Eight of these road wheels carry a 230 kg tracked mower, so we need 2,400 a year. Each rolls on the inside of a rubber track, with its axis 72 mm above the track's inner face. The track's guide horns leave 32 mm between them.

The wheel turns on two sealed 6204 bearings, 47 mm outside and 14 mm wide. A collar on the fixed axle keeps them 8 mm apart, centred on the track. Wheel and bearings are put together on the bench and then go into a channel 70 mm wide inside. The wheel's top passes through a window in the channel's back, 144 × 36 mm, whose lower edge is 31 mm above the axis.

Grounded on a ridge, one wheel takes 1.1 kN, and three times that as shock; on side slopes the horns push it sideways. Mud, stones and water all day.

Stones and 3.4 kN shocks call for a tough wheel, and 2,400 a year pays for a pattern, so it is sand-cast in ductile iron. It parts at mid-width, with 2 degrees of draft both ways.

The rim is 144 mm across and 28 mm wide: 2 mm clear of the horns and 4 mm of the window on each side. An 8 mm web joins it to a hub 60 mm in diameter and 48 mm long, which leaves 11 mm to each side of the channel.

Both bearings go in from one side. The seat is bored 42 mm deep to a 6 mm shoulder with a 40 mm eye. First bearing, axle collar and second bearing follow, and a circlip in a 49.5 mm groove holds them. Shoulder and circlip take the side load. Rim, seat and groove are turned in one chucking, so they run true to each other. The seat is 46.98 mm, tight on the outer rings, because the wheel turns and the axle doesn't.

The part in build123d (millimetres):

```python
"""Wheel."""

from math import radians, tan
from build123d import *

CUT = Mode.SUBTRACT
WHEEL_R = 72
WHEEL_W = 28
WHEEL_RIM = 8
WHEEL_WEB = 8
WHEEL_HUB_D, WHEEL_HUB_L, WHEEL_EYE, DRAFT = 60, 48, 40, 2
BEARING, COLLAR, CIRCLIP = (20, 47, 14), (26, 8), (49.5, 1.75)  # 6204 and its DIN 472 ring
WHEEL_SEAT = BEARING[1] - 0.02


def disc(d, low, high, at=((0, 0),), mode=Mode.ADD):
    with Locations(*[(x, y, (low + high) / 2) for x, y in at]):
        Cylinder(d / 2, high - low, mode=mode)


def wheel_blank(stock=0):
    """The cast section, drafted from the parting at z = 0; stock is left on the rim, in the eye and on the hub's upper face."""
    lean, rim, hub, web = tan(radians(DRAFT)), WHEEL_W / 2, WHEEL_HUB_L / 2, WHEEL_WEB / 2
    eye, inner = WHEEL_EYE / 2 - stock - hub * lean * bool(stock), WHEEL_R - WHEEL_RIM
    half = lambda way, top: [(eye + top * lean * bool(stock), way * top), (WHEEL_HUB_D / 2 - top * lean, way * top), (WHEEL_HUB_D / 2 - web * lean, way * web),
                             (inner, way * web), (inner + (rim - web) * lean, way * rim), (WHEEL_R + stock, way * rim)]
    middle = [[(eye, 0)], [(WHEEL_R + stock + rim * lean, 0)]] if stock else [[], []]
    with BuildPart() as blank:
        with BuildSketch(Plane.XZ) as section:
            Polygon(*middle[0], *half(-1, hub), *middle[1], *half(1, hub + stock)[::-1], align=None)
            fillet([v for v in section.vertices() if abs(abs(v.Y) - web) < 0.01], 4)
        revolve(axis=Axis.Z)
    return blank.part


seat, top = COLLAR[1] / 2 + BEARING[2], WHEEL_HUB_L / 2
with BuildPart() as wheel:
    add(wheel_blank())
    disc(WHEEL_SEAT, -seat, top, mode=CUT)
    disc(CIRCLIP[0], seat, seat + CIRCLIP[1] + 0.1, mode=CUT)
    chamfer([e for e in wheel.edges().group_by(Axis.Z)[-1] if e.radius < BEARING[1] / 2 + 1], 0.8)

result = wheel.part
```
